Please draw a trim frame for the depth-camera windows in the robot's black scanning panel. It gives the window a clean border and must not cut into the camera's view.

Everything is measured from the window's centre. The window is 34 mm wide and 48 mm high, corner radius 5. Pilots for 2.9 mm tapping screws lie 38 mm above and below centre. The nearest neighbour is a flared camera opening, whose edge is 42 mm away on one side.

The panel's front is a shallow hollow, 6 mm deep over 272 mm, and the window lies 35 mm off its middle. A flat seat will be cut to your outline, 0.2 mm below the panel's thinnest point. Keep the frame close to flush, so that sleeves and cartons don't catch.

It carries no load but light knocks, indoors. Six go on each robot: 1,800 a year.

A flat frame with two screws needs only sheet, so it is cut from 1.5 mm black ABS, matching the panel, with no tool to pay for.

The window in it is 38 × 52 mm, 2 mm larger all round than the one behind, so the frame stays out of the camera's view. The outline is 58 × 92 mm with 6 mm corners. That leaves sides 10 mm wide and 8 mm from each screw's centre to the end, and it stays 13 mm clear of the camera opening.

Across the frame's width, the hollow panel stands between 0.2 and 1.5 mm above the seat. At 1.5 mm thick the frame is flush at its outer edge and 1.3 mm proud toward the panel's middle. The 3.4 mm holes clear the 2.9 mm screws and take up small errors in the pilots.

The model, in CadQuery:

```python
"""Depth bezel."""

import cadquery as cq

CLEAR = {3: 3.4, 4: 4.5, 5: 5.5, 6: 6.6, 8: 9.0}
DEPTH_MOUTH = (34, 48, 5)
BEZEL = (58, 92, 6)
BEZEL_T = 1.5
BEZEL_SCREW_DZ = 38


def window(size, grow=0):
    return (
        cq.Sketch()
        .rect(size[0] + 2 * grow, size[1] + 2 * grow)
        .vertices()
        .fillet(size[2] + grow)
        .reset()
    )


result = (
    cq.Workplane("XY")
    .placeSketch(window(BEZEL))
    .extrude(BEZEL_T)
    .cut(cq.Workplane("XY").placeSketch(window(DEPTH_MOUTH, grow=2)).extrude(BEZEL_T))
    .cut(
        cq.Workplane("XY")
        .pushPoints([(0, BEZEL_SCREW_DZ), (0, -BEZEL_SCREW_DZ)])
        .circle(CLEAR[3] / 2)
        .extrude(BEZEL_T)
    )
)
```
